This part closes one empty unit of a 19-inch server rack, keeping hot exhaust air from the cold aisle. Positions are from the middle of its front face.

- It is held to the front of two posts, with the opening between them at x = ±225 mm.
- Four M6 screws hold it, at x = ±232.55 and z = ±15.875 mm. Heads are 12 mm across; the radius beneath makes the screw 6.8 mm there. Each screw may sit 0.8 mm off sideways. Height errors are taken up in the posts.
- Width 482.6 ±0.4 mm; height at most 43.66 mm, finish included.
- Reach behind the posts' front faces: 15 mm at most.
- A 50 N push at the middle may bend it 2 mm, with no lasting set.
- Mass: 0.32 kg at most, with the four screws and their four cage nuts.
- Indoor air to 45 °C; light grey, with no raw edges showing.
- 50,000 a year.

A flat steel plate would need about 4 mm to stay within 2 mm of sag, and would weigh twice the limit. I fold 1.2 mm DC01 into a channel 10 mm deep instead. It sags 50 × 465.1³ / (48 × 210,000 × 510) = 1.0 mm and weighs 0.268 kg coated; 1.5 mm sheet would be too heavy. The screws and cage nuts add about 0.037 kg, which makes 0.305 kg. A channel 12 mm deep would sag only 0.6 mm, but the kit would weigh 0.322 kg, about 2 g over its limit.

The flanges are 440 mm long, so they pass between the posts with 5 mm a side, and the flat ears beyond them lie in front of the posts. Notches 2 mm wide and 3 mm deep part each fold from the ear, so that the sheet doesn't tear there.

The slots are 10 x 7 mm. Coated, they still clear the 6.8 mm under the screw's head and give it 1.5 mm each way along the panel.

At 50,000 a year a progressive die cuts and folds it. Powder coat follows, to cover the cut edges. The bare height is 43.2 mm, which leaves room for 0.16 mm of coat and slightly open folds.

The part in OpenSCAD (millimetres):

```openscad
// Panel. Origin in the middle of the face; the flanges point to +y.

$fn = 96;

WIDTH = 482.6;
HEIGHT = 43.2;  // stays under the standard's 43.66 with the powder coat and the scatter of the folds
SLOT_PITCH_X = 465.1;
SLOT_PITCH_Z = 31.75;
SLOT_L = 10;
SLOT_W = 7;
EAR_R = 5;
SHEET = 1.2;
BEND_R = 1.2;  // inside the folds
DEPTH = 10;  // 12 would put the kit over its 0.32 kg
FLANGE_L = 440;  // passes the 450 between the posts
FLANGE_R = 1;
RELIEF_W = 2;
RELIEF_DEPTH = 3;

eps = 0.01;

// Rectangle from x = 0, with its two corners there rounded
module fold_profile(depth, height, r) {
    hull() {
        for (s = [-1, 1])
            translate([r, s * (height / 2 - r)]) circle(r = r);
        translate([r, -height / 2]) square([depth - r, height]);
    }
}

module slot(length, width) {
    hull()
        for (s = [-1, 1])
            translate([s * (length - width) / 2, 0]) circle(d = width);
}

module four(pitch_x, pitch_z) {
    for (x = [-1, 1], z = [-1, 1])
        translate([x * pitch_x / 2, z * pitch_z / 2]) children();
}

// Channel: the face and both flanges
module channel() {
    intersection() {
        rotate([90, 0, 90])
            linear_extrude(FLANGE_L + 2, center = true)
                difference() {
                    fold_profile(DEPTH + eps, HEIGHT, BEND_R + SHEET);
                    translate([SHEET, 0])
                        fold_profile(DEPTH, HEIGHT - 2 * SHEET, BEND_R);
                }

        // Ends of the flanges, with rounded corners
        linear_extrude(HEIGHT + 2, center = true)
            hull() {
                translate([-FLANGE_L / 2, -1]) square([FLANGE_L, 1]);
                for (s = [-1, 1])
                    translate([s * (FLANGE_L / 2 - FLANGE_R), DEPTH - FLANGE_R])
                        circle(r = FLANGE_R);
            }
    }
}

// Ears, joined through the flat of the face
module ears() {
    translate([0, SHEET, 0])
        rotate([90, 0, 0])
            linear_extrude(SHEET)
                difference() {
                    offset(r = EAR_R) offset(delta = -EAR_R)
                        square([WIDTH, HEIGHT], center = true);

                    // Room for the folds
                    for (s = [-1, 1])
                        translate([0, s * HEIGHT / 2])
                            square([FLANGE_L, 2 * RELIEF_DEPTH], center = true);

                    // Screw slots and bend reliefs
                    four(SLOT_PITCH_X, SLOT_PITCH_Z)
                        slot(SLOT_L, SLOT_W);
                    four(FLANGE_L + RELIEF_W, HEIGHT)
                        rotate(90) slot(2 * RELIEF_DEPTH, RELIEF_W);
                }
}

union() {
    channel();
    ears();
}
```
